A small isolating transformer on a relay's supply board needs a former for its windings.
Datum: board face z 0, below the coil's middle.
- Core: two ferrite E halves, closed along x. Middle leg 4.5 mm square; window 11.8 mm long and 11.6 mm between the outer legs; 16 mm long overall.
- Windings, from inside: 60 turns of 0.265 mm wire in two layers, 0.3 mm of tape, 12 turns of 0.75 mm insulated wire in one layer. Together they build up 1.8 mm a side.
- Four round pins of 0.8 mm, at x ±14 and y ±2, pass through the board. The wire ends are wrapped and soldered on them; one winding uses each end.
- Pins with their wraps, 1.6 mm across, stay 5 mm from the core.
- Height up to 17 mm. Flame-retardant.
- 20,000 a year.

Soldering heat at the pins rules out the softer plastics. PBT with 30% glass keeps the pins in place, and it is moulded round them.

The tube has a 4.9 mm square bore, 0.4 mm larger than the core's leg, and 0.9 mm walls. That makes it 6.7 mm outside. The windings bring it to 10.3 mm, and the cheeks, 10.9 mm or slightly more, stand above them and still pass the 11.6 mm window. Cheeks 0.9 mm thick leave 9.2 mm for winding; twelve turns of 0.75 mm take 9.0 mm.

At both ends a foot 2 mm high carries the pins out to x ±14. With the wire wrapped on, they are 14 − 0.8 − 8 = 5.2 mm from the core. Openings 5 mm wide in the cheeks, between foot and tube, let the wire ends run straight out to the pins.

The coil's axis is at z 7.5, which holds the outer winding 2.3 mm above the board. The bore widens by 0.5° from its middle, so that two slides can form it.

The part in CadQuery (millimetres):

```python
"""Bobbin."""

import math

import cadquery as cq

DRAFT = 0.5
PIN_D = 0.8
E_W = 16
E_L = 8
BORE, TUBE, CHEEK, CHEEK_T, COIL_L, COIL_Z = 4.9, 6.7, 10.9, 0.9, 9.2, 7.5
FOOT_H = 2
FLYBACK_PINS = (28, 4)

length = COIL_L + 2 * CHEEK_T
slope = math.tan(math.radians(DRAFT))

cheeks = cq.Workplane("XY").rect(length + 0.2, CHEEK + 0.2).extrude(COIL_Z + CHEEK / 2, taper=DRAFT)
feet = cq.Workplane("XY").rect(FLYBACK_PINS[0] + 3, CHEEK + 0.2).extrude(FOOT_H, taper=DRAFT)

# lead windows
windows = cq.Workplane("XY").box(
    E_W, FLYBACK_PINS[1] + 1, COIL_Z - TUBE / 2, centered=(True, True, False)
)

# winding space, narrowest at the coil's axis
waist = COIL_L / 2
flare = waist + COIL_Z * slope
winding = (
    cq.Workplane("XZ")
    .polyline([
        (-flare, 0), (flare, 0), (waist, COIL_Z),
        (flare, 2 * COIL_Z), (-flare, 2 * COIL_Z), (-waist, COIL_Z),
    ])
    .close()
    .extrude(E_W / 2, both=True)
)

tube = (
    cq.Workplane("XY")
    .box(COIL_L + 0.2, TUBE, TUBE)
    .edges("|X")
    .fillet(0.8)
    .translate((0, 0, COIL_Z))
)

# half of the bore, widening towards its mouth
mouth = BORE + 2 * E_L * slope
half_bore = (
    cq.Workplane("YZ", origin=(0, 0, COIL_Z))
    .rect(BORE, BORE)
    .workplane(offset=E_L)
    .rect(mouth, mouth)
    .loft(ruled=True)
)

result = (
    cheeks.cut(windows)
    .union(feet)
    .cut(winding)
    .union(tube)
    .cut(half_bore)
    .cut(half_bore.mirror("YZ"))
    .copyWorkplane(cq.Workplane("XY"))
    .rarray(*FLYBACK_PINS, 2, 2)
    .circle(PIN_D / 2)
    .cutThruAll()
)
```
